Two 30202 taper roller bearings stand back to back on a 15 mm pinion shaft, and a locknut tightened to 25 N m on an M12 × 1 thread draws their inner rings together. This piece sits between those rings and stops them where the bearings have 0.01 mm of preload. Depending on the bearings, the distance to fill is 10.4 to 11.2 mm, and it must be matched within 0.01 mm. The rings' facing ends are 20.3 mm across, and the rollers' cages begin just outside them. It turns with the shaft in oil, at up to 300 rpm. Output is 2,000 reducers a year with one in each.

The nut pulls with about 25/(0.2 × 0.012) = 10.4 kN, and the spacer must take that without losing its length. A plain sleeve does it, with a 15.1 mm bore that slides on the shaft and a 20 mm outside that stays within the bearing rings' ends and clear of the cages.

Its section is 135 mm², so the stress is 77 MPa and C45 needs no hardening. Over the nominal 10.5 mm it shortens by 0.004 mm, less than half a grade.

The sleeve is bored in bright bar and parted off longer than the largest grade. Both faces are then ground to length, in steps of 0.01 mm. The fitter picks a grade and tightens the nut solid, so the preload does not depend on feel.

The model, in CadQuery:

```python
"""Pinion spacer. The locknut draws the cones solid against it, so its length sets their preload."""

import cadquery as cq

TAPER = (15, 35, 11.75)
TAPER_CONE = 11
CUP_GAP = 9
SPACER = (15.1, 20, CUP_GAP + 2 * (TAPER[2] - TAPER_CONE))  # between the cones, ground in grades 0.01 apart


def ring(bore, outside, width):
    return cq.Workplane("XY").circle(outside / 2).circle(bore / 2).extrude(width)


result = ring(*SPACER)
```
